Five pump cassettes lie side by side in a chromatograph's cabinet, and this part carries them on the steel floor. Take the origin on the floor in the middle of the row, with y to the rear. The cassettes' flat undersides are 50 mm wide, lie 20 mm up and are centred at x = -144, -72, 0, 72 and 144. Through each comes an M4 screw from above, 19 mm left of the cassette's centre at y = 0; it ends 4 mm below the underside and needs a thread there. A panel at y = -75 holds the front ends, so each cassette presses down here with an estimated 35 N. The floor has M4 threads at x = ±110, y = 32, which must be reachable from above before the pumps go in. The side walls stand 380 mm apart, the place is dry, and we need 150 a year.

Five separate blocks would each need their own height set. One folded strip gives all five cassettes the same seat, so I cut it from 2 mm DC01 sheet, fold it to a Z and powder coat it. It is 342 mm long, which carries the outer cassettes over their full width.

The upper flange has its top face at 20 mm. The foot turns the other way, to the rear, so its two 4.5 mm holes lie open to a screwdriver. In 2 mm of sheet an M4 thread would have fewer than three turns, so the five upper holes are 5.4 mm and take self-clinching nuts.

If all the load sat on the screw line, 18 mm from the upright, the bend would see 175 x 18 = 3150 N mm. Over 342 x 2 mm that is 14 N/mm², so the sheet could be thinner for strength. I keep 2 mm for the nuts.

The model, in CadQuery:

```python
"""Pump rest."""

import cadquery as cq

CLEAR = {3: 3.4, 4: 4.5, 5: 5.5, 6: 6.6}
SHEET, BEND_R = 2, 2
FLOOR_Z = 17
FLOOR_TOP = FLOOR_Z + SHEET
CLINCH = {3: (4.2, 6.3, 1.5), 4: (5.4, 7.9, 2)}  # self-clinching nuts: shank, body, height
PUMP_X, PUMP_Z = [72 * k for k in range(-2, 3)], 64
PUMP_SIZE = 50
REST_AT, REST_SCREWS, REST_FOOT, REST_HALF = (-19, -75), (-110, 110), 32, 171

near = cq.selectors.NearestToPointSelector

high = PUMP_Z - PUMP_SIZE / 2 - FLOOR_TOP
web = 18  # middle of the upright sheet
back, front = web - SHEET / 2, web + SHEET / 2

result = (
    cq.Workplane("YZ")
    .polyline([
        (-12, high), (front, high), (front, SHEET), (42, SHEET),
        (42, 0), (back, 0), (back, high - SHEET), (-12, high - SHEET),
    ])
    .close()
    .extrude(REST_HALF, both=True)
    # inside and outside of the two bends
    .edges(near((0, back, high - SHEET)) + near((0, front, SHEET)))
    .fillet(BEND_R)
    .edges(near((0, front, high)) + near((0, back, 0)))
    .fillet(BEND_R + SHEET)
    # clinch nuts under the pumps
    .faces(">Z")
    .workplane(origin=(0, 0, high))
    .pushPoints([(x + REST_AT[0], 0) for x in PUMP_X])
    .hole(CLINCH[4][0], SHEET)
    # screws through the foot
    .faces(">Z")
    .workplane(origin=(0, 0, high))
    .pushPoints([(x, REST_FOOT) for x in REST_SCREWS])
    .hole(CLEAR[4])
)
```
